Leads rise from inside a drone's arm into a motor controller on top of it. The opening must be sealed and the leads held, so that vibration does not reach their solder joints. Heights count from the upper face of the controller's lid.

- The lid is 2 mm thick and lies on the crown of a 45 mm carbon tube with a 2 mm wall. A 26 mm hole passes through both.
- Two power leads, 5.5 mm silicone wires in braided sleeves 6 mm across, stand 4.3 mm to either side of the hole's centre, across the tube.
- Along the tube, a 3.5 mm signal lead stands 8.2 mm to one side and a 2 mm lamp lead 8.2 mm to the other.
- Potting is later poured on the lid and must not run out through the hole.
- Warm leads, damp air in the tube. Yearly need: 1800.

Four leads of three sizes and two stacked holes are sealed by one rubber plug. EPDM stands warmth and damp, and the plug is pressed in a two-plate mould that parts under its flange.

The body is 27 mm across in a 26 mm hole. That squeeze seals the rim and closes the rubber on the leads, whose holes are made to the leads' own size. At least 2.6 mm of rubber stands between neighbouring holes. Rubber alone does not close the weave of the power leads' sleeves: silicone sealant must be worked into them where they pass through the plug, and must cure before the potting is poured.

The length follows from the round tube. At the sides of the hole its outer face lies about 4 mm below the crown, and its inner edge nearly 9 mm below the lid's upper face. The plug therefore reaches down 10 mm and keeps its full diameter for the first 8.5 mm; a short taper below that leads it in.

A flange 29 mm across and 1 mm thick lies on the lid. It stops the plug from being pulled down and covers the edge against potting.

The part in build123d (millimetres):

```python
"""Lead clamp. Its flange lies on the controller's lid, whose upper face is at z = 24.5; z = 0 is the axis of the tube, and x runs along it."""

import math
from build123d import *

def sin(a):
    return math.sin(math.radians(a))


def tan(a):
    return math.tan(math.radians(a))


BOTH = (1, -1)
X, Y, Z = Vector(1, 0, 0), Vector(0, 1, 0), Vector(0, 0, 1)
SQUEEZE = 1
CASE_FROM = -178
CASE_TO = -76
CASE_UNDER = 24.5
CASE_MID = (CASE_FROM + CASE_TO) / 2
LEAD_X, LEAD_HOLE, CLAMP_FROM, CLAMP_FLANGE = -160, 26, 14.5, (29, 1)  # a rubber plug seals the holes of lid and tube and grips the leads
LEAD_PITCH = 8.6
POWER_PADS_X = LEAD_X - CASE_MID
SIGNAL_SOCKET_X = -41.2
LAMP_SOCKET_X = -24.8
POWER_D = 6
LEAD_D = 3.5
THIN_D = 2
SUB = Mode.SUBTRACT
ACROSS_Y = Plane((0, 0, 0), x_dir=X, z_dir=-Y)  # sketches in x and z


def sketch(points, offset=0, plane=Plane.XY):
    """A closed outline through (x, y) or (x, y, corner radius)."""
    ends = []
    for before, here, after in zip(points[-1:] + points[:-1], points, points[1:] + points[:1]):
        p, radius = Vector(*here[:2]), here[2] if len(here) > 2 else 0
        a, b = (Vector(*before[:2]) - p).normalized(), (Vector(*after[:2]) - p).normalized()
        half = a.get_angle(b) / 2
        ends.append((p + a * (radius / tan(half)), p + (a + b).normalized() * (radius / sin(half) - radius), p + b * (radius / tan(half))) if radius else (p, None, p))
    edges = []
    for (start, middle, end), following in zip(ends, ends[1:] + ends[:1]):
        if middle is not None:
            edges.append(Edge.make_three_point_arc(start, middle, end))
        if (following[0] - end).length > 1e-6:
            edges.append(Edge.make_line(end, following[0]))
    face = Face(Wire(edges))
    return plane.offset(offset) * (face if face.normal_at().Z > 0 else -face)


def turned(profile, axis=Axis.Z):
    """The half section (radius, place along the axis) of a round piece."""
    return sketch(profile, plane=ACROSS_Y) if axis == Axis.Z else sketch([(p[1], p[0], *p[2:]) for p in profile])


def plain(at, along, d, depth, **more):
    return dict(at=Vector(at), along=Vector(along), d=d, depth=depth, **more)


def drill(holes):
    """Takes the holes out of the piece being built."""
    for h in holes:
        mouth = Plane(h["at"], z_dir=h["along"])
        tools = [Solid.make_cylinder(h.get("ream", h["d"]) / 2, h["depth"], mouth)]
        if "tap" in h:
            tools.append(Solid.make_cylinder(h["tap"] / 2, h["tap_depth"], mouth))
        if "countersink" in h:
            tools.append(Solid.make_cone(h["countersink"] / 2, 0, h["countersink"] / 2, mouth))
        for tool in tools:
            add(tool, mode=SUB)


CLAMP_TOP = CASE_UNDER + CLAMP_FLANGE[1]
CLAMP_HOLES = [plain((CASE_MID + x - LEAD_X, y, CLAMP_TOP), -Z, d, CLAMP_TOP - CLAMP_FROM)
               for x, y, d in (*[(POWER_PADS_X, s * LEAD_PITCH / 2, POWER_D) for s in BOTH], (SIGNAL_SOCKET_X, 0, LEAD_D), (LAMP_SOCKET_X, 0, THIN_D))]

r = (LEAD_HOLE + SQUEEZE) / 2
with BuildPart() as clamp:
    revolve(turned([(0, CLAMP_FROM), (r - 1, CLAMP_FROM), (r, CLAMP_FROM + 1.5), (r, CASE_UNDER), (CLAMP_FLANGE[0] / 2, CASE_UNDER), (CLAMP_FLANGE[0] / 2, CLAMP_TOP), (0, CLAMP_TOP)]), Axis.Z)
    drill(CLAMP_HOLES)

result = clamp.part
```
